- Braces the floor of a saw's vertical ram against its back plate. One stands on each side.
- Datum: the corner between the back plate's front face and the floor's upper face. Plate and floor are welded along it.
- Floor: 25 mm thick, 294 wide, reaching 292 forward, with a 160 mm hole round the head's axis.
- The head hangs under the floor, its axis 146 mm forward of the datum.
- Load: 1,200 N horizontal, 655 mm below the floor's upper face, and 1.6 kN of head weight.
- Room: from 114 mm off the middle (a motor deck) to 148 (the cover).
- Dry inside the cover.
- 240 a year.

Stiffness decides this part. Without it the floor alone would bend: 786 N m over 146 mm turns a 294 x 25 plate by 0.0014 rad, which moves the blade's edge 0.9 mm. The floor's opening for the head drive would make that worse.

A triangular plate on edge cures this. It stands 280 mm up the back plate and runs 260 forward, past the head's axis. Two of them, 10 mm thick, carry the roughly 1.0 kN m of feed and weight at about 4 MPa.

Ten millimetres also fits the 34 mm lane between deck and cover with room for welding. It is laser-cut S235. The inner corner is cut off by 12 mm to clear the weld between floor and plate. The front end keeps 20 mm of height, so it doesn't run out to a thin point.

The part in FreeCAD (millimetres):

```python
"""Ram web, drawn lying on its side: the origin is the datum corner at mid-thickness, y points up and -x forward."""

import FreeCAD as App
import Part
from FreeCAD import Vector

WEB_T = 10
WEB_H = 280
WEB_L = 260


def make_ram_web():
    points = [(0, 12), (0, WEB_H), (-20, WEB_H), (-WEB_L, 20), (-WEB_L, 0), (-12, 0)]
    outline = Part.makePolygon([Vector(x, y, -WEB_T / 2) for x, y in points + points[:1]])
    web = Part.Face(outline).extrude(Vector(0, 0, WEB_T))

    # round both ends of the sloping edge
    corners = [Vector(-20, WEB_H, 0), Vector(-WEB_L, 20, 0)]
    edges = [e for e in web.Edges if any((e.CenterOfMass - c).Length < 0.001 for c in corners)]
    return web.makeFillet(5, edges)


result = make_ram_web()
Part.show(result)
```
